This housing holds motor and gears in a toy robot's foot. Datum: foot's seam plane; x aft, y up from the floor, z sideways; mm.

- Motor: 20.1 wide, 15.1 high over its flats, 25 long; axis (-9.5, 14.3), shaft face at z 7.5, terminals at the other end.
- Gear pins, 2 x 12: at (-7.1, 24.5), (2.9, 24.2), (12.0, 20.2), starting at z 4.2, 2.5, 0.3. Gears 15.7 across; their undersides are at z 9.2, 6.8, 4.4.
- Axle at (17.2, 11.5), collar 3.0, with a fourth such gear at z 4.5. Its bush, 3.75 across and 2.4 long, enters from z -13.2.
- Cover: meets it at z 9; 2.4 holes at (-20.7, 24.5), (12, 32.4), (4.4, 9.2).
- Foot: 2.85 pegs from both sides at (-13.3, 36.5) and (22.7, 26.4), shoulders at z ±4.05.
- Ahead of x 7, stay above y 5.05.
- Tooth load up to 6.5 N.
- 400,000 a year.

What matters is that motor, pins and axle keep their distances, so one moulding carries them all. ABS shrinks little and evenly, and tooth loads of 6.5 N are low for it.

A shallow tray, with 1.2 mm walls and a radius of 8.3 mm round each shaft, clears the gears by 0.45 mm. A deep bay beside it takes the motor. The bay needs draft, which would let the motor rock, so four ribs run down it without draft, 0.05 mm off each flat, and set the depth of mesh. A slot in its end passes the terminals.

Each gear pin stands in a post that holds it for 2.6 mm in a 2.02 mm bore and also carries the gear's underside. A long tube takes the axle to its bush at z -13.2, and is wide enough inside for the collar.

Three bosses hold the cover's 2.2 mm screws. Two through-bored lugs, 8 mm long, go over the foot's pegs, so the closed foot holds the drive without screws. Webs tie bosses and lugs to the tray.

The model, in CadQuery:

```python
"""Gear case."""

import math
import cadquery as cq

DRAFT = 1.0
PILOT_D = 1.8
BOSS_D = 4.6
MODULE = 0.5
MOTOR_TEETH, PINION_TEETH, WHEEL_TEETH = 12, 10, 30
GEAR_STEP = 2.4
FIRST_PLANE = 11.7
TYRE_D = 23
TRACK = 14.2
AXLE = (17.2, TYRE_D / 2)
AXLE_D = 2
AXLE_LIFT = 0.1  # the last mesh is laid out so much wider, since the robot's weight lifts the axle in its bushes
AXLE_COLLAR = (3, 0.9)
MOTOR_AT, MOTOR_FACE = (-9.5, 14.3), 7.5
MOTOR_D = 20.1
MOTOR_FLATS = 15.1
MOTOR_LENGTH = 25
TRAIN_ANGLES = (77, -2)  # from the motor to the first pin, and on to the second
PIN_STARTS = (4.2, 2.5, 0.3)
CASE_FLOOR, CASE_SEAM, CASE_WALL, GEAR_ROOM = 4, 9, 1.2, 8.3
COVER_LOW = 13.2
BUSH_BORE = 3.9
BUSH_LENGTH = 2.4
BUSH_BOSS_D = 6.2
CASE_SCREWS, CASE_MOUNTS, MOUNT_HALF = [(-20.7, 24.5), (12, 32.4), (4.4, 9.2)], [(-13.3, 36.5), (22.7, 26.4)], 4
SIDES = {-1: "right", 1: "left"}


def prism(length, width, r, z0, z1, draft=DRAFT, inset=0.0):
    """A rounded rectangle, set in by inset at z0, drawn to z1 and narrowing by draft degrees."""
    levels = [(z0, inset), (z1, inset + abs(z1 - z0) * math.tan(math.radians(draft)))]
    sections = [
        cq.Sketch().rect(length - 2 * i, width - 2 * i).vertices().fillet(r - i).moved(cq.Location(cq.Vector(0, 0, z)))
        for z, i in levels
    ]
    return cq.Workplane("XY").placeSketch(*sections).loft(ruled=True)


def turned(profile, at=(0, 0)):
    """A round body about an upright axis at (x, y), from (diameter, z) steps."""
    points = [(0, profile[0][1]), *((d / 2, z) for d, z in profile), (0, profile[-1][1])]
    return cq.Workplane("XZ").polyline(points).close().revolve(360, (0, 0, 0), (0, 1, 0)).translate((*at, 0))


def post(at, d, z0, z1, draft=0.6):
    """A boss or core pin, d across at its tip z0 and growing by its draft toward z1."""
    return turned([(d, z0), (d + 2 * abs(z1 - z0) * math.tan(math.radians(draft)), z1)], at)


def slot(a, b, width, z0, z1):
    """A drafted, round-ended slot from a to b."""
    angle = math.degrees(math.atan2(b[1] - a[1], b[0] - a[0]))
    return (
        prism(math.dist(a, b) + width, width, width * 0.48, z0, z1)
        .rotate((0, 0, 0), (0, 0, 1), angle)
        .translate(((a[0] + b[0]) / 2, (a[1] + b[1]) / 2, 0))
    )


def polar(radius, angle, about=(0, 0)):
    return about[0] + radius * math.cos(math.radians(angle)), about[1] + radius * math.sin(math.radians(angle))


def boss(at, tip, root):
    return post(at, BOSS_D, tip, root)


def together(*parts):
    """Several bodies on one workplane."""
    return cq.Workplane("XY").newObject([part.val() for part in parts])


def mesh_distance(small):
    return MODULE * (small + WHEEL_TEETH) / 2


def gear_pins():
    first = polar(mesh_distance(MOTOR_TEETH), TRAIN_ANGLES[0], MOTOR_AT)
    second = polar(mesh_distance(PINION_TEETH), TRAIN_ANGLES[1], first)
    mesh, span = mesh_distance(PINION_TEETH), math.dist(second, AXLE)
    way = math.atan2(AXLE[1] - second[1], AXLE[0] - second[0]) + math.acos((mesh ** 2 + span ** 2 - (mesh + AXLE_LIFT) ** 2) / (2 * mesh * span))
    return [first, second, polar(mesh, math.degrees(way), second)]


GEAR_PINS = gear_pins()
GEAR_PLANES = [FIRST_PLANE - k * GEAR_STEP for k in range(4)]
MOTOR_END = MOTOR_FACE - MOTOR_LENGTH


def motor_bay(z0, z1, draft, inset):
    return prism(MOTOR_D, MOTOR_FLATS, 3.5, z0, z1, draft, inset).translate((*MOTOR_AT, 0))


def gear_room(grown, narrow, wide):
    """The room round the gears and the motor's face, drafted from the level wide to the level narrow."""
    return [
        *(post(at, 2 * (GEAR_ROOM + grown), narrow, wide, 0.9) for at in (*GEAR_PINS, AXLE)),
        motor_bay(narrow, wide, -0.6, -0.3 - grown),
    ]


def motor_seat():
    """Four ribs guide the motor by its flats, and keep its pinion at the right depth of mesh."""
    (x, y), flat = MOTOR_AT, MOTOR_FLATS / 2 + 0.05
    ribs = [
        cq.Workplane("YZ", origin=(x + side * 4, 0, 0))
        .polyline([
            (y + way * flat, MOTOR_END - 1),
            (y + way * flat, CASE_FLOOR - 1.6),
            (y + way * (flat + 0.4), CASE_FLOOR - 0.2),
            (y + way * (flat + 0.4), MOTOR_END - 1),
        ])
        .close()
        .extrude(0.4, both=True)
        for side in SIDES for way in (-1, 1)
    ]
    return motor_bay(CASE_FLOOR + 1, MOTOR_END, 0.52, -0.24).cut(together(*ribs))


floor = CASE_FLOOR - CASE_WALL
case = together(
    *gear_room(CASE_WALL, CASE_SEAM, floor),
    motor_bay(floor, MOTOR_END - CASE_WALL, 0.55, -0.24 - CASE_WALL),
    post(AXLE, BUSH_BOSS_D, -COVER_LOW, floor),
).combine()
case = case.union(together(
    *(boss(at, CASE_SEAM, floor) for at in CASE_SCREWS),
    *(turned([(5.4, -MOUNT_HALF), (5.55, floor), (5.5, MOUNT_HALF)], at) for at in CASE_MOUNTS),
    *(slot(at, near, 4, floor, CASE_FLOOR - 0.1) for at, near in zip(CASE_MOUNTS, GEAR_PINS[::2])),
    *(slot(at, near, 3.2, floor, CASE_SEAM)
      for at, near in zip((*CASE_SCREWS, CASE_SCREWS[2]), (*GEAR_PINS[::2], AXLE, (0, CASE_SCREWS[2][1])))),
))
case = case.cut(together(*gear_room(0, CASE_FLOOR, CASE_SEAM + 0.5)))
case = case.union(together(
    *(post(at, 3.9, plane - GEAR_STEP - 0.17, floor + 0.2, 1) for at, plane in zip(GEAR_PINS, GEAR_PLANES))
))  # the gears run on these
case = case.union(together(*(post(at, 4.4, start - 1.1, floor) for at, start in zip(GEAR_PINS[1:], PIN_STARTS[1:]))))
case = case.cut(together(
    motor_seat(),
    *(turned([(AXLE_D + 0.02, start), (AXLE_D + 0.02, start + 2.6), (AXLE_D + 0.4, 12)], at)
      for at, start in zip(GEAR_PINS, PIN_STARTS)),
))
case = case.cut(together(
    slot(polar(5, 0, MOTOR_AT), polar(5, 180, MOTOR_AT), 6.5, MOTOR_END + 1, MOTOR_END - 3),
    *(turned([(3.28, -5), (3.1, floor), (3.16, 5)], at) for at in CASE_MOUNTS),
    turned([
        (BUSH_BORE, -TRACK),
        (BUSH_BORE, BUSH_LENGTH + 0.2 - COVER_LOW),
        (AXLE_COLLAR[0] + 0.2, BUSH_LENGTH + 0.2 - COVER_LOW),
        (AXLE_COLLAR[0] + 0.55, CASE_FLOOR + 1),
    ], AXLE),
    *(post(at, PILOT_D - 0.18, 0, CASE_SEAM + 1) for at in CASE_SCREWS),
))

result = case
```
